One of two side plates that carry the lifting joint of a balanced arm; 120 a year. Datum: the joint's axis on the plate's inner face; x along the arm, y up, z outward.
- Bearing 17 × 30 × 7, from z = 1.5 to 8.5.
- Brake on the outside at z = 9.5: centring rim 29.96 mm across, 1 mm long with a 0.3 mm chamfer; four M4 screws on a 38 mm circle; 15 N m.
- Elbow block against the inner face: M5 threads at (-14, -75.5), (-7, -63), (-23, -54); 5 mm dowels at (-23, -76), (-6, -53).
- Levelling pivot inside: 8 mm spigot, 4.5 long, at (-2.3, 29.7), drawn up by an M4 screw.
- Stop pins, 6 mm, at (-15.5, -25.7) and (-19.3, 23.0), 500 N each.
- Brake lead, 2 mm, crossing at (-21, -43).
- A cover fixed to both edges at y = -45. It leaves a radius of 43.8 round the axis, narrowing to 29.2 each side at y = -82.

Bearing load: 600 N, mostly along x.

Bearing, brake and levelling pivot must keep their places to each other, so this is one plate, milled from 6061-T6 and 9.5 mm thick. The outline is a teardrop: 43.5 mm radius round the axis and 58 mm wide at the foot, 0.3 mm inside the cover.

The bearing seat is bored from outside, 8 mm deep. The bearing fills 7 mm, and the last millimetre is for the brake's rim, so both share one bore, 29.98 mm across: the bearing is pressed in and the rim slides in. The bore's lead-in is only 0.2 mm: with the rim's 0.3 mm chamfer, that leaves 0.5 mm to centre the brake, where a 0.5 mm lead-in would leave 0.2 mm. A lip 1.5 mm thick with a 26 mm opening holds the outer ring.

Two dowels fix the position on the block, and three countersunk M5 screws clamp it. At the foot, 600 N about 70 mm away gives less than 10 MPa, so thickness follows the bearing and brake, not stress. The brake's 15 N m is 200 N at each M4 screw.

The hole for the pivot's spigot is reamed from the inner face. Two M3 threads in the edges take the cover, and a 7 mm hole passes the lead.

The model, in build123d:

```python
"""Near cheek."""

import math
from collections import namedtuple
from build123d import *

UPPER_L = 420
NOSE_DROP, SHORT_SIDE = 30, 30  # nose pivot under the link's centre line, and the parallelogram's short side
TILT = 8.5
LIFT_RANGE = 35
SAG = math.degrees(math.atan2(NOSE_DROP, UPPER_L))  # the parallelogram's long side against the link's centre line
MID_LIFT = TILT - SAG
Brake = namedtuple("Brake", "outside poles height disc pilot pcd shaft hub shim key watts torque")
ARM_BRAKE = Brake(76, 46, 14, 3.3, 30, 38, 17, 26, 21, (5, 5, 16, 3), 12, 15)  # one at the elbow, two on the lift
WALL = 2.2
HUB_R = 46
NECK_HALF = 31.5
COVER_FROM = -82
CHEEK_Y, CHEEK_T, CHEEK_LIP, COVER_SCREW_Z = 28.5, 9.5, 1.5, -45
CHEEK_SCREWS, CHEEK_DOWELS = [(-14, -75.5), (-7, -63), (-23, -54)], [(-23, -76), (-6, -53)]  # x, y
BUFFER_AT = 30
BUFFER_D = 10
TAIL_HALF = 5
BUFFER_ANGLE = LIFT_RANGE + math.degrees(math.asin((BUFFER_D / 2 + TAIL_HALF) / BUFFER_AT))
LIFT_BEARING = (17, 30, 7, 21.2)
CROSSING = (-21, -43)
ECCENTRIC = 0.25
STUB_SPIGOT = (8, 4.5)


def sin(degrees):
    return math.sin(math.radians(degrees))


def cos(degrees):
    return math.cos(math.radians(degrees))


Z = Vector(0, 0, 1)
SIDES = (-1, 1)
PITCH = {2.5: 0.45, 3: 0.5, 4: 0.7, 5: 0.8, 6: 1, 8: 1.25, 10: 1.5, 12: 1.75}
CLEAR = {2.5: 2.9, 3: 3.4, 4: 4.5, 5: 5.5, 6: 6.6, 8: 9}
Drilled = namedtuple("Drilled", "kind at along d depth through pitch sink recess", defaults=(True, 0, 0, None))


def drilled(at, along, d, depth, through=True):
    return Drilled("drill", Vector(at), Vector(along), d, depth, through)


def countersunk(at, along, m, depth):
    return Drilled("drill", Vector(at), Vector(along), CLEAR[m], depth, sink=round(2.24 * m, 2))


def tapped(at, along, m, depth, through=False, pitch=0):
    """A blind one is drilled three pitches deeper than its thread."""
    return Drilled("tap", Vector(at), Vector(along), m, depth, through, pitch or PITCH[m])


def reamed(at, along, d, depth, through=True, lead_in=0.3):
    """H7, with a lead-in; bored above 25."""
    return Drilled("ream", Vector(at), Vector(along), d, depth, through, sink=d + 2 * lead_in if lead_in else 0)


def pressed(at, along, d, depth, through=True, lead_in=0.3):
    """Reamed under size, for a dowel or a bearing that is pressed in."""
    return reamed(at, along, round(d - 0.03, 2), depth, through, lead_in)


def ray(degrees):
    return Vector(cos(degrees), sin(degrees), 0)


def circle_of(pcd, count, z=0, first=0):
    return [ray(first + 360 * k / count) * pcd / 2 + Z * z for k in range(count)]


def drill(holes):
    """Takes these holes out of the piece that is being built."""
    cutters = []
    for h in holes:
        mouth, steps = Plane(origin=h.at, z_dir=h.along), [(h.d, h.depth + 0.5 * h.through)]
        if not h.through and (h.kind == "tap" or h.kind == "ream" and 6 < h.d <= 25):  # the drill goes deeper
            steps.append((round(h.d - h.pitch, 1), h.depth + 3 * h.pitch) if h.pitch else (h.d - 0.2, h.depth + 1))
        cutters += [Solid.make_cylinder(d / 2, depth, mouth) for d, depth in steps + [h.recess] * bool(h.recess)]
        if h.sink:
            cutters.append(Solid.make_cone(h.sink / 2, h.d / 2 - 0.2, (h.sink - h.d) / 2 + 0.2, mouth))
    add(cutters, mode=Mode.SUBTRACT)


def rod(at, way, d, length, mode=Mode.ADD):
    add(Solid.make_cylinder(d / 2, length, Plane(origin=at, z_dir=way)), mode=mode)


FLANK = math.degrees(math.asin(HUB_R / math.hypot(NECK_HALF, COVER_FROM)) - math.atan2(NECK_HALF, -COVER_FROM))  # lean of the cheeks' straight edges


def teardrop(inset, bottom, plane):
    """A cheek's outline: round about the hub, narrowing to the neck."""
    radius = HUB_R - inset
    touch, foot = (radius * cos(FLANK), -radius * sin(FLANK)), ((radius + bottom * sin(FLANK)) / cos(FLANK), bottom)
    with BuildSketch(plane) as shape:
        with BuildLine():
            Polyline(touch, foot, (-foot[0], bottom), (-touch[0], touch[1]))
            ThreePointArc((-touch[0], touch[1]), (0, radius), touch)
        make_face()
    return shape.sketch


def cover_holes():
    x = (HUB_R + COVER_SCREW_Z * sin(FLANK)) / cos(FLANK)
    return [countersunk((s * x, CHEEK_Y + CHEEK_T / 2, COVER_SCREW_Z), (-s * cos(FLANK), 0, sin(FLANK)), 3, WALL) for s in SIDES]


CHEEK_INSET = WALL + 0.3
BUFFERS = [ray(180 + MID_LIFT - s * BUFFER_ANGLE) * BUFFER_AT for s in SIDES]
STUB_SEAT = ray(90 + MID_LIFT) * (SHORT_SIDE - ECCENTRIC)
CHEEK_HOLES = [Drilled("ream", Z * CHEEK_T, -Z, LIFT_BEARING[1] - 0.02, CHEEK_T - CHEEK_LIP, False, sink=LIFT_BEARING[1] + 0.38)]  # a lead-in of 0.2, as the brake's short rim is centred here too
CHEEK_HOLES += [countersunk((*p, CHEEK_T), -Z, 5, CHEEK_T) for p in CHEEK_SCREWS] + [pressed((*p, CHEEK_T), -Z, 5, CHEEK_T) for p in CHEEK_DOWELS]
CHEEK_HOLES += [countersunk(STUB_SEAT + Z * CHEEK_T, -Z, 4, CHEEK_T), reamed(STUB_SEAT, Z, STUB_SPIGOT[0], STUB_SPIGOT[1] + 0.5, False)]
CHEEK_HOLES += [pressed(p + Z * CHEEK_T, -Z, 6, CHEEK_T) for p in BUFFERS] + [drilled((*CROSSING, CHEEK_T), -Z, 7, CHEEK_T)]
CHEEK_HOLES += [tapped(p, -Z, 4, CHEEK_T, True) for p in circle_of(ARM_BRAKE.pcd, 4, CHEEK_T)]
CHEEK_HOLES += [tapped((p.X, p.Z, CHEEK_T / 2), (h.along.X, h.along.Z, 0), 3, 7) for h in cover_holes() for p in [h.at + h.along * CHEEK_INSET]]

with BuildPart() as cheek:
    extrude(teardrop(CHEEK_INSET, COVER_FROM, Plane.XY), amount=CHEEK_T)
    rod((0, 0, 0), Z, LIFT_BEARING[1] - 4, CHEEK_T, Mode.SUBTRACT)
    drill(CHEEK_HOLES)

result = cheek.part
```
